Design the shin support of a motorized ankle exerciser; 2,000 a year, indoors, wiped with disinfectant.

Datum: ankle axis, x forward, z up the shin, y from the middle. Angles run from x toward z.

- It turns on the axis on bushes of 22 mm outside diameter, between a housing (inner faces y = ±68) and a foot tray (outer faces ±62).
- Each housing side has a 4 mm locking point at radius 76 and an 8 mm guide sleeve at radius 92, both at 120°. The support locks there and tilted 16° forward.
- A leg brace has lugs, 12.2 mm wide overall, that reach back to 13 mm rollers at x = −37. These travel from z = 166 to 213, between your back and a guide fixed behind it. At their lowest the lugs reach down to z = 150 in your back. The brace lifts out upward.
- The calf pushes the rollers back with 256 N.
- A 6 mm pin in each tray side, at radius 31.5, swings from 216° and must stop at 277°.
- An angle scale lies on the tray's outer face at y = +62, radii 35 to 43. It is read at a mark on your boss, at −50°.

The support has to fit two narrow gaps and carry 256 × 0.213 = 54.5 N·m, so I fold it as a channel from 2 mm DC01, laser-cut and 132 mm wide. Each side then stands 2 mm clear of housing and tray.

The back's rear face lies at x = −30, which gives the rollers 0.5 mm of play. Its slot is 15 mm wide, 1.4 mm more than the lugs on each side, and open at the top for the brace. It ends at z = 138, 12 mm below the lugs' lowest place.

An ear on each side has 4.2 mm holes at 120° and 136° and an 8.6 mm arc slot for the sleeve. Each locking point takes 54.5 / (2 × 0.076) = 359 N, or 45 MPa on the sheet.

The round boss, radius 36, is cut back to 27.5 along the tray pin's way and ends in a step that stops it. Bush seats and locking holes are finished after the guide is welded on. The support is then powder-coated, with these masked, as bare DC01 would rust under the disinfectant. The bushes cover their seats; the locking holes are greased. The slot's closed end is the place to load-test first.

The part in build123d (millimetres):

```python
"""Cradle."""

import math
from build123d import *

AXIS_HEIGHT = 134
HOUSING_LEAN, CRADLE_LEAN, CALF_LEAN, TRAY_DROP = 25, 28, 23, 10
TOES_STOP = 31
CRADLE_RANGE = 16  # set forward, the shin stands more upright and the end stop cuts the stroke short
SHEET = 2
CRADLE_Y = 66
BEND_TANGENT = 2 * SHEET  # inside radius one thickness
CORNER_RELIEF = 3
CRADLE_LOCK_R, GUIDE_BOLT_R, CRADLE_LOCK_ANGLE = 76, 92, 123  # in the housing
INDEX_HOLE = 4.2
GUIDE_SLOT = 8.6
CRADLE_BACK, CRADLE_FROM, CRADLE_TOP, CRADLE_BOSS, EAR_R = -30, 96, 224, 36, 10
CRADLE_SLOTS = [((-4, 173), (-5, 206), 4), ((-17, 30), (-17, 65), 5), ((13, 29), (12, 66), 4.5)]
CRADLE_STAR = (2, 106, 10.5, 50)
WINDOW_FROM, WINDOW_TO, WINDOW_Y = 108, 151, 38  # window round each bend
END_PIN_R, END_PIN_ANGLE, END_FLOOR_R = 31.5, 259, 27.5  # a pin in each side of the tray meets a step in the cradle's boss
END_PIN_D = 6
MARK_ANGLE, MARK_DEPTH = -50, 2  # the notch in the boss at +y, at which the tray's angle scale is read
JOURNAL_BUSH_D = 22
ROLLER_D = 13
ROLLER_PLAY = 0.5
GUIDE_PIN_AT = (CRADLE_BACK - ROLLER_PLAY - ROLLER_D / 2, 170)  # in the cradle
TRACK_FROM = 138
TRACK_WIDTH = 15
HINGE_AT = (32, 30)  # in the tray


def polar(r, angle):
    return r * math.cos(math.radians(angle)), r * math.sin(math.radians(angle))


def leaning(angle, x=0, z=0):
    """A frame at (x, z) that is turned backward about Y."""
    return Location((x, 0, z), (0, -angle, 0))


def spot(frame, x, z, y=0):
    return (frame * Location((x, y, z))).position


def flat(frame, point):
    """A point's x and z in that frame."""
    local = (frame.inverse() * Location(point)).position
    return local.X, local.Z


def tray_angle(toes_up):
    """Tray against cradle when the ankle is bent so far: the brace's hinge lies off the axis, and its calf shell runs on the track."""
    pin = Vector(*HINGE_AT) + Vector(*CALF_PIN).rotate(Axis.Z, -toes_up)
    return math.degrees(math.acos(GUIDE_PIN_AT[0] / pin.length) - math.atan2(pin.Y, pin.X))


BASE = leaning(0, 0, AXIS_HEIGHT)
HOUSING, CRADLE, TRAY = (BASE * leaning(angle) for angle in (HOUSING_LEAN, CRADLE_LEAN, -TRAY_DROP))
CALF = TRAY * leaning(TRAY_DROP + CALF_LEAN, *HINGE_AT)
GUIDE_PIN = spot(CRADLE, *GUIDE_PIN_AT)
EAR_ANGLE = CRADLE_LOCK_ANGLE + HOUSING_LEAN - CRADLE_LEAN  # lock and guide bolt, in the cradle
CALF_PIN = flat(CALF, GUIDE_PIN)
END_STOP = tray_angle(TOES_STOP)


def heading(a, b):
    """Direction of the common tangent from circle a to circle b."""
    return math.atan2(b[1] - a[1], b[0] - a[0]) - math.asin(max(-1, min(1, (b[2] - a[2]) / math.dist(a[:2], b[:2]))))


def touch(circle, way, right=0):
    x, y, r = circle
    return Vector(x + (r + right) * math.sin(way), y - (r + right) * math.cos(way))


def run(circles, closed, right=0):
    """Lines and arcs of a path round the circles, offset to its right."""
    pairs = list(zip(circles, circles[1:] + circles[:closed]))
    ways, edges = [heading(a, b) for a, b in pairs], []
    for k, ((a, b), way) in enumerate(zip(pairs, ways)):
        if a[2] + right * closed and (k or closed):
            turn = -((ways[k - 1] - way) % math.tau) if a[2] < 0 else (way - ways[k - 1]) % math.tau
            if 1e-6 < abs(turn) < math.tau - 1e-6:
                edges.append(Edge.make_three_point_arc(*(touch(a, way - f * turn, right) for f in (1, 0.5, 0))))
        if (touch(a, way, right) - touch(b, way, right)).length > 1e-4:
            edges.append(Edge.make_line(touch(a, way, right), touch(b, way, right)))
    return edges


def upward(face):
    return face if face.normal_at().Z > 0 else -face


def outline(circles, inset=0):
    return upward(Face(Wire(run(circles, True, -inset))))


def star(x, y, radius, turn):
    points = [polar(radius * (0.52 if k % 2 else 1), turn + 36 * k) for k in range(10)]
    with BuildSketch() as sketch:
        Polygon(*[(x + a, y + b) for a, b in points], align=None)
        fillet(sketch.vertices(), 0.8)
    return sketch.sketch


def slots(table):
    with BuildSketch() as sketch:
        for a, b, width in table:
            SlotCenterPoint(((a[0] + b[0]) / 2, (a[1] + b[1]) / 2), b, width)
    return sketch.sketch


def trough(half, sheet):
    """Section of a channel's floor and its two bends, with the underside on y = 0."""
    with BuildSketch() as sketch:
        with Locations((0, 5 * sheet)):
            RectangleRounded(2 * half, 10 * sheet, 2 * sheet)
            RectangleRounded(2 * (half - sheet), 8 * sheet, sheet, mode=Mode.SUBTRACT)
        Rectangle(2 * half, 4 * sheet, mode=Mode.INTERSECT)
    return sketch.sketch


def behind(x):
    """The plane of a back wall at x: across, up the shin, and forward."""
    return Plane.YZ.offset(x)


def along_shin(x, z):
    """The plane for a trough whose underside lies at x and which runs up from z."""
    return Plane((x, 0, z), x_dir=(0, -1, 0), z_dir=(0, 0, 1))


def cradle_holes():
    return [polar(CRADLE_LOCK_R, EAR_ANGLE + turn) for turn in (0, CRADLE_RANGE)]


def end_step():
    """The boss is cut back for the way of the tray's end pin, which beds in the step at the way's end."""
    bed, corner = END_PIN_D / 2 + 0.2, 1
    return [(0, 0, END_FLOOR_R), *[(*polar(r, END_PIN_ANGLE + END_STOP + math.degrees(beyond / r)), radius)
                                   for r, beyond, radius in ((END_PIN_R, END_PIN_D / 2 - bed, -bed), (CRADLE_BOSS - corner, END_PIN_D / 2, corner))]]


edge = CRADLE_BACK + BEND_TANGENT
side = [*end_step(), (0, 0, CRADLE_BOSS), (130, 62, -100), (-90, 140, 119), (-20, 186, 38), (edge, CRADLE_TOP, 0), (edge, CRADLE_FROM - CORNER_RELIEF, 0),
        *[(*polar(GUIDE_BOLT_R, EAR_ANGLE + turn), EAR_R) for turn in (0, CRADLE_RANGE)]]  # the ear behind the housing's side
window = [(edge - 1, WINDOW_FROM, 0), (edge, WINDOW_FROM + 6, 6), (edge + 5, WINDOW_TO - 8, 8), (edge - 1, WINDOW_TO, 0)]
with BuildPart() as cradle:
    with BuildSketch(Plane.XZ.offset(CRADLE_Y - SHEET)):
        add(outline(side))
        add([slots(CRADLE_SLOTS), star(*CRADLE_STAR), outline(window)], mode=Mode.SUBTRACT)
        Circle(JOURNAL_BUSH_D / 2, mode=Mode.SUBTRACT)
        with Locations(*cradle_holes()):
            Circle(INDEX_HOLE / 2, mode=Mode.SUBTRACT)
        with BuildLine(mode=Mode.PRIVATE):
            travel = CenterArc((0, 0), GUIDE_BOLT_R, EAR_ANGLE, CRADLE_RANGE)
        SlotArc(travel, GUIDE_SLOT, mode=Mode.SUBTRACT)
    extrude(amount=SHEET)
    mirror(about=Plane.XZ)
    with BuildSketch(Plane.XZ):
        with Locations(polar(CRADLE_BOSS, MARK_ANGLE)):
            RegularPolygon(MARK_DEPTH, 3, rotation=MARK_ANGLE + 180)
    extrude(amount=-CRADLE_Y, mode=Mode.SUBTRACT)
    with BuildSketch(along_shin(CRADLE_BACK, CRADLE_FROM)):
        add(trough(CRADLE_Y, SHEET))
    extrude(amount=CRADLE_TOP - CRADLE_FROM)
    with BuildSketch(behind(CRADLE_BACK)):
        with Locations((0, (WINDOW_FROM + WINDOW_TO) / 2)), GridLocations(2 * CRADLE_Y, 0, 2, 1):
            RectangleRounded(2 * (CRADLE_Y - WINDOW_Y), WINDOW_TO - WINDOW_FROM, 6)
        with Locations((0, CRADLE_TOP)):
            SlotOverall(2 * (CRADLE_TOP - TRACK_FROM), TRACK_WIDTH, rotation=90)
    extrude(amount=BEND_TANGENT, mode=Mode.SUBTRACT)

result = cradle.part
```
